Inside the wing, a tube socket ends at this rib, which passes the spar's load into it. Positions: y aft of the nose, z up from the parting plane.

Wing chord: y = 359 to 798. Skins' inner faces: z +15/−11 at 5%, +28/−17 at 30%, +24/−16 at 50%, +15/−12 at 70%, +5/−6 at 90%. A seam strip fills the first 10.3 mm of the leading edge.

The socket is 27 mm outside, at y 516, z 5, and pushes with 450 N at 3 g. The main spar, two 6 mm layers centred at y 489, is swept 27.3° and notched from the top down to z = 14.7. The rear spar, 3 mm thick, at y 715, is swept 21° and notched from the top to z = 2. Cables up to 6 mm thick pass between y 420 and 447.

Needed: 120 a year, for both wings.

The rib has to drop over two spars and grip the socket close behind the larger one. A flat plate of 4 mm plywood, cut by laser, does this with half laps and needs no brackets. Against the socket it sees 450 / (27 x 4) = 4 MPa.

The main spar carries the wing's bending, so it keeps 70% of its height and the rib gives way. The rib's slot opens downward, 15.8 mm wide for both slanting layers, and leaves a bridge about 13 mm high above. A second slot, 4.9 mm wide, drops over the rear spar.

The socket's hole is 27.2 mm. It starts about 5 mm behind the slot, which keeps the load's path to the spar short.

The front end stands 12 mm behind the leading edge, clear of the seam strip. Three windows of 50, 60 and 50 mm leave 8 mm of web above and below, and the front one lets the cables through.

The part in build123d (millimetres):

```python
"""Joiner rib. It and the root rib hand the spar's bending to the joiner's socket, as a couple."""

import math
from bisect import bisect
from build123d import *

STAND = 266
UP, DOWN = 1, -1
BOND = 0.15  # glue line under the skins
RIM = 0.08  # half the glue line between an upper and a lower skin
ROOT, TIP = 270, 1361
ROOT_GAP = 0.2
ROOT_LEAD, ROOT_TRAIL = 279, 748
LEAD_SWEEP, TRAIL_SWEEP = 29, 19.3
THICKNESS, REFLEX, REFLEX_AT = 0.10, 0.115, 0.84  # reflexed section of 10 %
BODY_LEAD = [(0, 1), (35, 9), (70, 42), (100, 83), (130, 130), (160, 176), (190, 216), (230, 254), (ROOT, ROOT_LEAD)]
BODY_TRAIL = [(0, 1200), (28, 1140), (45, 1067), (62, 976), (80, 881), (100, 810), (130, 760), (170, 737), (220, 734), (ROOT, ROOT_TRAIL)]
CROWN = [(0, 80), (150, 100), (300, 104), (450, 94), (600, 75), (750, 55), (900, 43), (1050, 39), (1200, 39)]
BELLY = [(0, 58), (150, 69), (300, 72), (450, 71), (600, 68), (750, 55), (900, 44), (1050, 39), (1200, 39)]
SHOULDER = {UP: 2.5, DOWN: 2.9}  # how full the body stays before it sinks into the wing
NOSE_ROUND, TAIL_ROUND = {UP: 105, DOWN: 125}, 130
PLY, ROOT_PLY, SPAR_PLY = 3, 4, 6
PLAY = 0.1
JOINER_Y = 516
JOINER_Z = 5
SOCKET_D = 27
SPAR_ROOT, SPAR_TIP = 418, 982
REAR_LAP_Z = 2
SPAR_NOTCH, RIB_NOTCH = 0.3, 0.15  # share of the spar's height that a rib takes, where the spar is doubled and elsewhere
JOINER_RIB_X, CROSS_RIBS = 414, (590, 876, 1130)
COVE = 11
AIR = Pos(0, 0, STAND)
CUT = Mode.SUBTRACT


def tan(degrees):
    return math.tan(math.radians(degrees))


def faired(rows, at, first=None, last=None):
    """The value at `at` of a fair curve through rows, with the given slopes at its ends."""
    k = min(max(bisect([r[0] for r in rows], at) - 1, 0), len(rows) - 2)
    rate = lambda i: (rows[i + 1][1] - rows[i][1]) / (rows[i + 1][0] - rows[i][0])

    def slope(i):
        if i == 0:
            return rate(0) if first is None else first
        if i == len(rows) - 1:
            return rate(i - 1) if last is None else last
        before, after = rows[i][0] - rows[i - 1][0], rows[i + 1][0] - rows[i][0]
        return (rate(i - 1) * after + rate(i) * before) / (before + after)

    h = rows[k + 1][0] - rows[k][0]
    t = (at - rows[k][0]) / h
    return (1 - t) ** 2 * ((1 + 2 * t) * rows[k][1] + t * h * slope(k)) + t * t * ((3 - 2 * t) * rows[k + 1][1] + (t - 1) * h * slope(k + 1))


def lead(x):
    return ROOT_LEAD + (abs(x) - ROOT) * tan(LEAD_SWEEP) if abs(x) >= ROOT else faired(BODY_LEAD, abs(x), 0, tan(LEAD_SWEEP))


def trail(x):
    return ROOT_TRAIL + (abs(x) - ROOT) * tan(TRAIL_SWEEP) if abs(x) >= ROOT else faired(BODY_TRAIL, abs(x), 0, tan(TRAIL_SWEEP))


def naca(s):
    """Half the thickness of a NACA four-digit section of unit thickness, at the share s of its chord."""
    return 5 * (0.2969 * s**0.5 - 0.126 * s - 0.3516 * s**2 + 0.2843 * s**3 - 0.1036 * s**4)


def height(x, y, side):
    """How far the inner face of the skin lies above (UP) or below (DOWN) the parting plane."""
    front, back = y - lead(x), trail(x) - y
    if min(front, back) <= 0:
        return 0
    s = front / (front + back)
    chord = ROOT_TRAIL - ROOT_LEAD + (abs(x) - ROOT) * (tan(TRAIL_SWEEP) - tan(LEAD_SWEEP))
    wing = chord * (THICKNESS * naca(s) + side * REFLEX * s * (1 - s) * (REFLEX_AT - s) + 0.004 * s * math.sqrt(1 - s))
    if abs(x) >= ROOT:
        return wing
    share = (1 - (abs(x) / ROOT) ** SHOULDER[side]) ** 6
    pod = faired(CROWN if side == UP else BELLY, y) * math.sqrt(math.tanh(front / NOSE_ROUND[side]) * math.tanh(back / TAIL_ROUND))
    return wing + share * (pod - wing)


def spaced(a, b, count):
    return [a + (b - a) * k / (count - 1) for k in range(count)]


def on_skin(x, y, side, out=0):
    """The plane that touches the skin at x, y; its z points outward."""
    h = lambda dx, dy: height(x + dx, y + dy, side)
    normal = Vector(h(-0.5, 0) - h(0.5, 0), h(0, -0.5) - h(0, 0.5), side).normalized()
    return Plane(Vector(x, y, side * (RIM + h(0, 0))) + normal * out, x_dir=Vector(normal.Z, 0, -normal.X) * side, z_dir=normal)


def spar_y(x):
    return SPAR_ROOT + (SPAR_TIP - SPAR_ROOT) * (x - ROOT) / (TIP - ROOT)


def hinge_y(x):
    return lead(x) + REFLEX_AT * (trail(x) - lead(x))


SPAR_SWEEP = math.degrees(math.atan2(SPAR_TIP - SPAR_ROOT, TIP - ROOT))
HINGE_SWEEP = math.degrees(math.atan2(hinge_y(TIP) - hinge_y(ROOT), TIP - ROOT))


class Web:
    """An upright plate from a to b in plan. Flat, its x runs from a and its y is the aircraft's z."""

    def __init__(self, a, b, thick, bond=BOND):
        self.a, self.thick, self.bond = Vector(a), thick, bond
        self.length, self.way = (Vector(b) - self.a).length, (Vector(b) - self.a).normalized()

    def spot(self, u):
        return self.a + self.way * u

    def along(self, x=None, y=None):
        return (x - self.a.X) / self.way.X if y is None else (y - self.a.Y) / self.way.Y

    def crossing(self, other):
        return (other.a - self.a).cross(other.way).Z / self.way.cross(other.way).Z

    def lap(self, other):
        """The width of a slot that lets the other web through."""
        return lap_width(self.thick, other.thick, abs(90 - self.way.get_angle(other.way)))

    def edge(self, u, side, relief=0):
        faces = [self.spot(u) + self.way.rotate(Axis.Z, turn) * (self.thick / 2) for turn in (90, -90)]
        return side * min(RIM + height(p.X, p.Y, side) - (self.bond + relief) / abs(on_skin(p.X, p.Y, side).z_dir.Z) for p in faces)

    def middle(self, u):
        return round((self.edge(u, UP) + self.edge(u, DOWN)) / 2, 1)

    def outline(self, relief=0):
        places = [self.length * (1 - math.cos(a)) / 2 for a in spaced(0, math.pi, 31)]
        with BuildSketch(mode=Mode.PRIVATE) as outline:
            with BuildLine():
                upper = Spline(*[(u, self.edge(u, UP, relief)) for u in places])
                lower = Spline(*[(u, self.edge(u, DOWN)) for u in places])
                Line(upper @ 0, lower @ 0)
                Line(upper @ 1, lower @ 1)
            make_face()
        return outline.sketch

    def window(self, u, length=0, land=6):
        """A lightening hole that leaves a land above and below."""
        ends = (u - length / 2, u + length / 2)
        top, bottom = min(self.edge(e, UP) for e in ends) - land, max(self.edge(e, DOWN) for e in ends) + land
        with BuildSketch(mode=Mode.PRIVATE) as hole:
            with Locations((u, round((top + bottom) / 2, 1))):
                high = math.floor(top - bottom)
                RectangleRounded(length, high, min(length, high, 30) / 2 - 0.5) if length else Circle(high / 2)
        return hole.sketch

    def place(self, s=1):
        way = Vector(s * self.way.X, self.way.Y)
        return AIR * Plane((s * self.a.X, self.a.Y, 0), x_dir=way, z_dir=way.cross(Vector(0, 0, 1))).location


def chordwise(x, thick, front=8, back=30):
    return Web((x, lead(x) + front), (x, trail(x) - back), thick)


def rear_spar_y(x, behind=0):
    """On the middle of the rear spar, or so far behind it."""
    return hinge_y(x) - (COVE + PLY / 2 - behind) / math.cos(math.radians(HINGE_SWEEP))


JOINER_RIB = chordwise(JOINER_RIB_X, ROOT_PLY, 12)
MAIN_SPAR = Web(*[(x, spar_y(x)) for x in (ROOT + ROOT_GAP + ROOT_PLY + 1.5, TIP - ROOT_PLY - 1.5)], SPAR_PLY)
DOUBLER_AHEAD = (SPAR_PLY + PLAY / 2) / math.cos(math.radians(SPAR_SWEEP))
REAR_SPAR = Web(*[(x, rear_spar_y(x)) for x in (JOINER_RIB_X - ROOT_PLY / 2 + 0.7, TIP - ROOT_PLY - 0.7)], PLY)


def lap_z(x):
    """Where the notch in the main spar meets the slot in the rib that crosses it."""
    u, share = MAIN_SPAR.along(x=x), RIB_NOTCH if x in CROSS_RIBS else SPAR_NOTCH
    return round(MAIN_SPAR.edge(u, UP) - share * (MAIN_SPAR.edge(u, UP) - MAIN_SPAR.edge(u, DOWN)), 1)


def lap_width(thick, other, skew):
    return other / math.cos(math.radians(skew)) + thick * tan(skew) + 2 * PLAY


def rear_lap(rib):
    """In a rib, where it drops into the rear spar's notch."""
    with BuildSketch(mode=Mode.PRIVATE) as slot:
        with Locations((rib.crossing(REAR_SPAR), REAR_LAP_Z + PLAY)):
            Rectangle(rib.lap(REAR_SPAR), 30, align=(Align.CENTER, Align.MAX))
    return slot.sketch


web = JOINER_RIB
with BuildPart() as rib:
    with BuildSketch():
        add(web.outline())
        add([web.window(web.along(y=y), length, 8) for y, length in ((432, 50), (590, 60), (664, 50))], mode=CUT)
        add(rear_lap(web), mode=CUT)
        with Locations((web.along(y=JOINER_Y), JOINER_Z)):
            Circle(SOCKET_D / 2 + PLAY, mode=CUT)
        with Locations((web.along(y=spar_y(JOINER_RIB_X) - DOUBLER_AHEAD / 2), lap_z(JOINER_RIB_X) + PLAY)):
            Rectangle(lap_width(web.thick, SPAR_PLY, SPAR_SWEEP) + DOUBLER_AHEAD, 50, align=(Align.CENTER, Align.MAX), mode=CUT)
    extrude(amount=web.thick / 2, both=True)

result = rib.part
```
